Customers fasten a robot servo to plates by small lugs that screw into pockets in its front. Design the flat lug. Two go in each box, so 100,000 a year.

- Pocket: 5.5 mm wide, open at the side of the case, and 5.5 mm long from that side. An M2 thread lies under its floor, 2.8 mm from the side. At the case's corners one of the pocket's long walls is missing.
- Screw: M2 x 5, head 3.5 mm across and 1.3 mm high. It must reach 3.5 to 4.2 mm below the pocket's floor.
- A turning disc passes 2.9 mm above the floor.
- Outside the case the lug offers a second M2 thread, parallel to the first and 5.4 mm from it, for screws driven often.
- Load: 30 N sideways at the second thread when the servo stalls.

The turning disc sets the height. At 2.5 mm thick the lug stays 0.4 mm under it, but only if the screw's head is sunk. So the 2.2 mm hole has a 3.6 mm counterbore that leaves 1.2 mm under the head. The head ends flush, and the screw reaches 5 - 1.2 = 3.8 mm below the floor.

In plan it is a slot shape, 5.2 mm wide, with 5.4 mm between the hole centres. Where the pocket has both long walls, 0.15 mm away on each side, they keep the lug from turning round its single screw. At a corner the one wall stops it one way only, and the screw's grip has to do the rest. It is too weak for that: tightened to 0.06 N m, an M2 screw clamps with about 0.06 / (0.2 x 0.002) = 150 N, and friction over and under the lug then holds 2 x 0.2 x 150 x 1.5 = 90 N mm at most, where the load asks 30 x 5.4 = 162 N mm. A single lug at a corner so turns at about 17 N. Corner lugs are therefore fitted in pairs on one plate, one at each end of the same side of the case and both standing out from that side: their walls then face opposite ways, and one of them always stops the plate. The two in each box make such a pair. The writer of the servo's instructions is asked to show it, and to warn against a single lug at a corner.

Threads cut in plastic would wear out, so the outer end has a 3 mm hole for a brass M2 nut, pressed in hot over the full thickness.

Its weakest section is through the counterbore: 30 x 5.4 / 8.9 = 18 MPa, or 36 MPa where the stopped lug of a corner pair takes the load of both, which PA6-GF30 takes easily. The part has a flat underside and no undercuts, so a simple two-part injection mould makes it.

The part in build123d (millimetres):

```python
"""Straight joint. At the case's corners it is fitted in pairs on one plate, since one alone can turn."""

import math
from build123d import *

EDGE = 0.3
JOINT_WIDTH, JOINT_T, JOINT_HOLE_D = 5.2, 2.5, 2.2  # fits the case's pockets and an M2 screw
JOINT_HEAD_D, JOINT_SEAT = 3.6, 1.2  # a counterbore sinks the screw's head, so that the turning disc passes 0.4 over it
JOINT_NUT = (2, 3, 2.5)  # thread, outside, length
STRAIGHT_PITCH = 5.4


def level(z):
    return Plane.XY.offset(z)


def boss(places, d, start, end, draft=0.0, mode=Mode.ADD):
    """Round bosses along Z, d across at start, that narrow by draft on their way to end."""
    with BuildSketch(level(start), mode=Mode.PRIVATE) as sketch:
        with Locations(places):
            Circle(d / 2)
    extrude(sketch.sketch, amount=end - start, taper=draft, mode=mode)


def bore(places, d, mouth, end, draft=0.0, lead_in=0.0):
    """Cored holes along Z, with a chamfer at the mouth if lead_in is given; here none has one."""
    boss(places, d, mouth, end, draft, Mode.SUBTRACT)
    if lead_in:
        boss(places, d + 2 * lead_in, mouth, mouth + math.copysign(1.5 * lead_in, end - mouth), 45, Mode.SUBTRACT)


with BuildPart() as joint:
    with BuildSketch():
        SlotCenterToCenter(STRAIGHT_PITCH, JOINT_WIDTH)
    extrude(amount=JOINT_T)
    fillet(joint.edges().group_by(Axis.Z)[-1], EDGE)
    bore([(-STRAIGHT_PITCH / 2, 0)], JOINT_HOLE_D, JOINT_T, 0)
    bore([(-STRAIGHT_PITCH / 2, 0)], JOINT_HEAD_D, JOINT_T, JOINT_SEAT)
    bore([(STRAIGHT_PITCH / 2, 0)], JOINT_NUT[1], JOINT_T, 0)

result = joint.part
```
